- Closes the connector box behind a robot's base and carries everything that plugs in.
- Datum: middle of the box, floor level, mm. On the box's rim lies a 2 mm rubber gasket, 268 wide, Z 10 to 214. M6 threads at −120, 0 and 120 on Z 20 and Z 207, and at ±127 on Z 112.
- Clear opening: ±119, Z 30 to 200, about 140 deep.
- Outside: two sockets, each with a 34 × 84 body and four M4 on 32 × 103, whose plugs are 60 wide; a round socket, 24 mm body, four M3 on a 24.6 square; an air fitting with a 16.7 mm thread and lock nut; an M6 earth terminal.
- Inside: a circuit board on four M3 spacers, 94 × 74 apart; three battery clips, each with two M4 28 apart; an M5 earth screw.
- Plugs are pulled and kicked. IP54; 400 a year.

It is a flat lid full of holes, so it is laser-cut from sheet with no bends. I choose 6 mm S235. Every socket, clip and spacer then screws straight into the plate: M4 gets eight turns and the M6 terminal six, and only the air fitting has a nut behind. The same thickness presses the gasket between screws up to 120 mm apart and takes a kicked plug.

The two large sockets stand side by side, 80 mm apart, so their 60 mm plugs leave 20 mm for fingers. Round socket and air fitting sit beside them. The batteries lie above the large sockets and the board above the small ones, where no socket body reaches in.

The outline matches the gasket, with 8 mm corners. Threads are tapped after cutting. The plate is painted, and the earth points are bared.

The model, in build123d:

```python
"""Connector plate."""

import math
from collections import namedtuple
from build123d import *

LEAD_IN = 0.5
SHEET = 4
BEND_K = 0.38
PT_1_8, PT_1_4, PT_3_8 = 9.7, 13.2, 16.7  # JIS B 0203 pipe threads
PITCH = {3: 0.5, 4: 0.7, 5: 0.8, 6: 1, 8: 1.25, 10: 1.5, 12: 1.75, 16: 2, PT_1_8: 0.9, PT_1_4: 1.35, PT_3_8: 1.35}
CLEAR = {3: 3.4, 4: 4.5, 5: 5.5, 6: 6.6, 8: 9, 10: 11, 12: 13.5, 16: 17.5, 20: 22}
Saddle = namedtuple("Saddle", "d span width t screw")
CELL_SADDLE = Saddle(14.5, 28, 12, 1, 4)
PLATE_HALF = 134
PLATE_FOOT = 10
PLATE_TOP = 214
PLATE_T = 6
PLATE_SCREWS = [(y, z) for y in (-120, 0, 120) for z in (20, 207)] + [(y, 112) for y in (-127, 127)]
MAIN_SOCKETS = {"power": (-92, 88), "signal": (-12, 88)}  # their plugs are 60 wide over the levers
BASE_USER_AT, BASE_AIR_AT, EARTH_AT, EARTH_TERMINAL_AT = (50, 62), (92, 62), (-52, 48), (108, 40)
SOCKET_HOLES, SOCKET_WINDOW = [(y, z) for y in (16, -16) for z in (51.5, -51.5)], (35, 85)  # size 16 B housing
USER_HOLES, USER_WINDOW = [(y, z) for y in (12.3, -12.3) for z in (12.3, -12.3)], 25  # MIL-DTL-26482, shell 16
BOARD_AT = (62, 148)
BOARD_HOLES = [(x, y) for x in (47, -47) for y in (37, -37)]
CELLS = [(y, 168) for y in (-98, -56, -14)]
SIDES = {"+X": Vector(1, 0, 0), "-X": Vector(-1, 0, 0), "+Y": Vector(0, 1, 0), "-Y": Vector(0, -1, 0), "+Z": Vector(0, 0, 1), "-Z": Vector(0, 0, -1)}
CUT = Mode.SUBTRACT


def polar(r, angle, centre=(0, 0)):
    return centre[0] + r * math.cos(math.radians(angle)), centre[1] + r * math.sin(math.radians(angle))


def around(centre, offsets):
    return [(centre[0] + u, centre[1] + v) for u, v in offsets]


def point(axis, level, uv):
    """A sketch across X is drawn in (y, z), across Y in (x, z), across Z in (x, y)."""
    u, v = uv
    return Vector({"X": (level, u, v), "Y": (u, level, v), "Z": (u, v, level)}[axis])


def upward(edges):
    face = Face(Wire(edges))
    return face if face.normal_at().Z > 0 else -face


def outline(corners):
    """A sketch through corners (u, v) or (u, v, radius)."""
    runs = []
    for before, here, after in zip(corners[-1:] + corners[:-1], corners, corners[1:] + corners[:1]):
        p = Vector(here[:2])
        if len(here) == 2:
            runs.append([p])
            continue
        a, b = (Vector(before[:2]) - p).normalized(), (Vector(after[:2]) - p).normalized()
        half = math.acos(a.dot(b)) / 2
        reach = here[2] / math.tan(half)
        runs.append([p + a * reach, p + (a + b).normalized() * (here[2] / math.sin(half) - here[2]), p + b * reach])
    return joined(runs)


def joined(runs):
    """A sketch of corners (one point) and arcs (three points), with straight lines between them."""
    edges = []
    for run, following in zip(runs, runs[1:] + runs[:1]):
        if len(run) == 3:
            edges.append(Edge.make_three_point_arc(*run))
        if (Vector(run[-1]) - Vector(following[0])).length > 1e-6:
            edges.append(Edge.make_line(run[-1], following[0]))
    return upward(edges)


def oblong(u0, u1, v0, v1, r=0):
    return outline([(u, v, r) if r else (u, v) for u, v in ((u0, v0), (u1, v0), (u1, v1), (u0, v1))])


def disc(d, centre=(0, 0)):
    return Pos(*centre) * Face(Wire.make_circle(d / 2))


Holes = namedtuple("Holes", "kind up mouths d depth")


def holes(kind, side, level, centres, d, depth):
    return Holes(kind, SIDES[side], [point(side[1], level, c) for c in centres], d, depth)


def tap_drill(h):
    return h.d - PITCH[h.d], h.depth + 3 * PITCH[h.d]


def machine(table):
    """Cuts a table of holes from the piece being built."""
    for h in table.values():
        r, over = h.d / 2, 0 if h.kind == "groove" else 0.5
        wall = [(r + LEAD_IN, over), (r + LEAD_IN, 0), (r, -LEAD_IN)] if h.kind == "seat" else [(r, over)]
        floor = [(r, 0), (0, -r)] if h.kind == "countersink" else [(r, -h.depth), (0, -h.depth)]
        if h.kind == "tap":
            core, deep = tap_drill(h)
            floor = [(r, -h.depth), (core / 2, -h.depth), (core / 2, -deep), (0, -deep)]
        tool = Solid.revolve(Plane.XZ.location * outline([(0, over)] + wall + floor), 360, Axis.Z)
        add([Plane(mouth, z_dir=h.up).location * tool for mouth in h.mouths], mode=CUT)


def allowance(angle, t=SHEET):
    return math.radians(abs(angle)) * t * (1 + BEND_K)


def fold(flat, bends, t=SHEET):
    """Folds a flat blank. Each bend is (a point on its middle line, the direction toward the flange, angle), and lies on the flange of the one before."""
    place = Location()
    for at, toward, angle in bends:
        half, line = allowance(angle, t) / 2, Pos(*at) * Rot(0, 0, toward)
        strip = lambda a, b: (flat & line * oblong(a, b, -900, 900)).faces()
        extrude([place * face for face in strip(-900, -half)], t, dir=Plane(place).z_dir)
        zone = (line.inverse() * strip(-half, half)[0]).bounding_box()
        centre = Vector(-half, 0, 2 * t if angle > 0 else -t)
        hinge = Plane(place * line * Pos(centre))
        section = Pos(-half, 0, 0) * Plane.YZ.location * oblong(zone.min.Y, zone.max.Y, 0, t)
        revolve(place * line * section, Axis(hinge.origin, hinge.y_dir * -math.copysign(1, angle)), abs(angle))
        place = place * line * Pos(centre) * Rot(0, -angle, 0) * Pos(-centre) * Pos(-2 * half, 0, 0) * line.inverse()
        flat = strip(half, 900)[0]
    extrude(place * flat, t, dir=Plane(place).z_dir)


def pierced(sketch, *openings):
    return Face(sketch.outer_wire(), [o.outer_wire() for o in openings])


def saddle_holes(saddle, centre, heading):
    return [polar(saddle.span / 2, heading + side, centre) for side in (90, -90)]


Blank = namedtuple("Blank", "flat bends threads t")


def plate_threads(centres, d):
    return holes("tap", "+Z", PLATE_T, centres, d, PLATE_T + 2 * PITCH[d])


PLATE_EDGE = (-PLATE_HALF, PLATE_HALF, PLATE_FOOT, PLATE_TOP, 8)


def connector_plate_blank():
    """Seen from outside: x runs to the right from the middle of the box, y up from the floor (the brief's Z), and z outward from the gasket."""
    w, h = SOCKET_WINDOW
    windows = [oblong(u - w / 2, u + w / 2, v - h / 2, v + h / 2, 2) for u, v in MAIN_SOCKETS.values()]
    threads = {"sockets": plate_threads([p for c in MAIN_SOCKETS.values() for p in around(c, SOCKET_HOLES)], 4),
               "cell saddles": plate_threads([p for c in CELLS for p in saddle_holes(CELL_SADDLE, c, 90)], 4),
               "user socket and board": plate_threads(around(BASE_USER_AT, USER_HOLES) + around(BOARD_AT, BOARD_HOLES), 3),
               "earth": plate_threads([EARTH_AT], 5),
               "earth terminal": plate_threads([EARTH_TERMINAL_AT], 6),
               "screws": holes("drill", "+Z", PLATE_T, PLATE_SCREWS, CLEAR[6], PLATE_T + 1)}
    return Blank(pierced(oblong(*PLATE_EDGE), *windows, disc(USER_WINDOW, BASE_USER_AT), disc(17, BASE_AIR_AT)), [], threads, PLATE_T)


blank = connector_plate_blank()

with BuildPart() as piece:
    fold(blank.flat, blank.bends, blank.t)
    machine(blank.threads)

result = piece.part
```
